Two stepper motors in a plate store drive their wheels through this gear, one the rotor and one a turntable. The same part must serve both. Heights count from a level 10 mm above each motor's mounting face.
- Both wheels have module 2, 20° teeth, thinned by 0.12 mm. The rotor's has 180 teeth at a centre distance of 197 mm and begins at a height of 1.5 mm. The turntable's has 72 teeth at 89 mm.
- Play at the teeth: 0.25 mm at most.
- Motor shaft: 5 mm with a flat 0.5 mm deep, ending at a height of 14 mm.
- Over the turntable's wheel lies a disc of 160 mm diameter, its underside at 8 mm.
- Worst torque: 0.5 N m, from the rotor's brake.
- It must come off the shaft for service.
- Ethanol and plate spills can reach it.
- 300 a year.

The centre distances leave a pitch radius of 197 - 180 = 17 mm and 89 - 72 = 17 mm, so 17 teeth fit both wheels. That is also about the fewest that a 20° hob cuts without weakening the roots. Teeth thinned by 0.12 mm give 0.24 mm of play with either wheel.

I turn the blank from 303 stainless, which stands spills without a coating, then hob and passivate it. The teeth are 7 mm wide. Starting at a height of 0.5 mm, they end 0.5 mm below the turntable's disc. On the rotor 6 mm of them engage. The brake gives 0.5 N m / 0.017 m = 29 N, and the tooth root sees 29 / (6 x 2 x 0.30) = 8 MPa.

A 14 mm hub rises above the teeth to 13 mm in all. It passes the disc's edge by 89 - 80 - 7 = 2 mm. Being smaller than the 29 mm root circle, it also lets the hob run out. An M3 set screw, 10 mm above the pinion's lower face, presses on the shaft's flat and can be reached over the teeth.

CAD program (FreeCAD, mm):

```python
"""Pinion. z = 0 is its lower face, which stands at a height of 0.5 mm."""

import FreeCAD as App
import Part
from FreeCAD import Vector
from math import acos, cos, degrees, pi, radians, sin, tan

MODULE = 2
BACKLASH = 0.12
PINION_Z = 17
PINION_FACE = 7
PINION_H = 13
PINION_HUB = 14
SET_Z = 10
PINION_BORE = 5


def polar(r, angle):
    return Vector(r * cos(radians(angle)), r * sin(radians(angle)), 0)


def gear(teeth):
    """Involute spur gear of 20 degrees, a tooth on +x."""
    pitch, alpha = MODULE * teeth / 2, radians(20)
    base, root, tip = pitch * cos(alpha), pitch - 1.25 * MODULE, pitch + MODULE

    def flank(r):
        roll = acos(min(base / r, 1))
        return degrees((pi * MODULE / 2 - BACKLASH) / (2 * pitch) + tan(alpha) - alpha - tan(roll) + roll)

    low, step = root + 0.3 * MODULE, 360 / teeth
    radii = (low, (low + tip) / 2, tip)
    edges = []
    for a in (k * step for k in range(teeth)):
        rise = [polar(r, a - flank(r)) for r in radii]
        fall = [polar(r, a + flank(r)) for r in reversed(radii)]
        edges += [
            Part.Arc(*rise).toShape(),
            Part.LineSegment(rise[-1], fall[0]).toShape(),
            Part.Arc(*fall).toShape(),
            Part.Arc(fall[-1], polar(root, a + step / 2), polar(low, a + step - flank(low))).toShape(),
        ]
    return Part.Face(Part.Wire(edges))


pinion = gear(PINION_Z).extrude(Vector(0, 0, PINION_FACE))
pinion = pinion.fuse(Part.makeCylinder(PINION_HUB / 2, PINION_H)).removeSplitter()
pinion = pinion.cut(Part.makeCylinder(PINION_BORE / 2, PINION_H + 2, Vector(0, 0, -1)))
pinion = pinion.cut(Part.makeCylinder(3 / 2, PINION_HUB / 2, Vector(0, 0, SET_Z), Vector(1, 0, 0)))

result = pinion
Part.show(result)
```
